A small gearmotor sweeps the head of a ball launcher from side to side. This part joins its shaft to the pin that moves the head's lever. Heights are measured down from the motor's face.

- Shaft: 3 across, 10 long, with a flat 1 from the axis that begins at 2.
- Pin: a bought ball spring plunger, body 6 across and 7 long overall, with a collar 6.5 across and 1 thick at its ball end. It stands parallel to the shaft, 7 from it, ball downward.
- The lever's face lies at 10.7, and the collar must stay clear of it.
- The plunger's spring pushes up with 6 to 11.5 N. Sideways load is up to 12 N; the motor can give 0.14 N·m.
- No play at shaft or pin, and no loose fasteners.
- Needed: 20,000 a year.

Both neighbours can be pressed in, which removes play and screws together. The shaft's hole is 0.06 tight and the plunger's 0.1: a stretch of 2% at most. Acetal takes that without cracking, and a straight-pull mould forms both holes.

The crank is 7.5 thick. Its top meets the end of the shaft's flat at 2, so its underside lies at 9.5. The plunger's collar bears there and ends at 10.5, 0.2 short of the lever. The spring pushes the crank up against the flat's end, so it cannot work its way off the shaft.

A hub of 7 surrounds the shaft and an eye of 9 the plunger, with about 1.5 of wall at the eye. A web 6 wide joins them. The sideways load asks for 12 × 0.007 = 0.084 N·m, which the D-shaped hole carries. A small countersink leads the plunger in.

CAD program (FreeCAD, mm):

```python
"""Crank. Its pin is a ball plunger, whose spring also keeps it against the end of the motor's flat.

The shaft's axis is z. The underside lies on z = 0, 9.5 down from the motor's face, and z runs up toward the motor.
"""

import FreeCAD as App
import Part
from FreeCAD import Vector
from math import radians, tan

DRAFT = 1.0
CRANK_R = 7
PAN_SHAFT = (3, 2, 10)
PLUNGER = (6, 7)
CRANK_T, CRANK_HUB_D, CRANK_EYE_D = 7.5, 7, 9


def rect(u0, u1, v0, v1, z):
    return Part.makePolygon([Vector(u0, v0, z), Vector(u1, v0, z), Vector(u1, v1, z), Vector(u0, v1, z), Vector(u0, v0, z)])


def countersunk(d, start, way, at):
    """The cone of 90 degrees that a spot drill leaves at a hole's mouth."""
    return Part.makeCone(d / 2, 0, d / 2, at + Vector(0, 0, start), Vector(0, 0, way))


eye = Vector(-CRANK_R, 0, 0)
inset = CRANK_T * tan(radians(DRAFT))

hub = Part.makeCone(CRANK_HUB_D / 2, CRANK_HUB_D / 2 - inset, CRANK_T)
boss = Part.makeCone(CRANK_EYE_D / 2, CRANK_EYE_D / 2 - inset, CRANK_T, eye)
web = Part.makeLoft([rect(-CRANK_R, 0, -3, 3, 0), rect(-CRANK_R + inset, -inset, -3 + inset, 3 - inset, CRANK_T)], True, True)
crank = hub.multiFuse([boss, web]).removeSplitter()

# The shaft's bore is a D whose flat stands 0.97 from the centre.
shaft_d = PAN_SHAFT[0] - 0.06
shaft = Part.makeCylinder(shaft_d / 2, CRANK_T)
shaft = shaft.cut(Part.makeBox(shaft_d, shaft_d, CRANK_T, Vector(0.97, -shaft_d / 2, 0)))

crank = crank.cut(shaft)
crank = crank.cut(Part.makeCylinder((PLUNGER[0] - 0.1) / 2, CRANK_T, eye))
crank = crank.cut(countersunk(PLUNGER[0] + 0.2, 0, 1, eye))

result = crank
Part.show(result)
```
